- Beam across a tracked robot that carries both track units and passes through the body.
- Datum: the robot's middle plane; distances go to both sides.
- Body flanges hold it from 110 to 140 mm, and track bracket flanges from 154 to 184 mm. All have 40.2 mm bores.
- Each flange has an 8 mm cross hole at 45 degrees to the vertical, at 130 mm (body) and 164 mm (bracket).
- Two M8 set screws in each flange, at the same distances, press on the beam from above and from the rear.
- It may not stand out beyond 184 mm, where a track bracket covers each end.
- Load: up to 1,300 N vertically from one track, acting at 250 mm.
- Outdoors, in mud.
- 10 a year.

From the track's load at 250 mm to the body flange's face at 110 mm is a lever of 140 mm, so the beam sees 1,300 x 0.14 = 182 N m. A round steel tube of 40 x 3 mm has a section modulus of 3,000 mm³, which gives 61 MPa. A solid bar would add weight for strength that isn't needed.

Drawn tube is round and true enough to slide into the flanges as it comes. The work is two saw cuts, at 368 mm, and four holes. The ends finish flush with the brackets' faces at 184 mm.

Pins through the 8 mm holes stop the tube from turning or sliding in its flanges. The holes lie at 45 degrees, away from the top and bottom fibres that vertical bending stresses most. They are drilled in a jig, because all four must line up with the flanges. Zinc plating guards it against rust.

CAD program (FreeCAD, mm):

```python
"""Cross tube, drawn along z, which runs across the robot from its middle plane at z = 0; x is forward and y down."""

import math
import FreeCAD as App
import Part
from FreeCAD import Vector

SIDES = -1, 1
BRACKET_Y = 184
TUBE_D, TUBE_WALL = 40, 3
COLLAR_SET = 20
TUBE_PIN, TUBE_PIN_TURN = (8, 55), -45  # ISO 8752 spring pin through each flange and its tube; the set screws take up the play
BODY_Y = 105
SIDE_T = 5


def rod(d, z):
    """A cylinder between the limits z."""
    return Part.makeCylinder(d / 2, z[1] - z[0], Vector(0, 0, z[0]))


def radial(degrees):
    return Vector(math.cos(math.radians(degrees)), math.sin(math.radians(degrees)), 0)


TUBE_PIN_Y = [s * y for s in SIDES for y in (BODY_Y + SIDE_T + COLLAR_SET, BRACKET_Y - COLLAR_SET)]

tube = rod(TUBE_D, (-BRACKET_Y, BRACKET_Y))
tube = tube.cut(rod(TUBE_D - 2 * TUBE_WALL, (-BRACKET_Y - 1, BRACKET_Y + 1)))
axis = radial(TUBE_PIN_TURN)
for y in TUBE_PIN_Y:
    start = Vector(0, 0, y) - axis * TUBE_D
    tube = tube.cut(Part.makeCylinder(TUBE_PIN[0] / 2, 2 * TUBE_D, start, axis))

result = tube
Part.show(result)
```
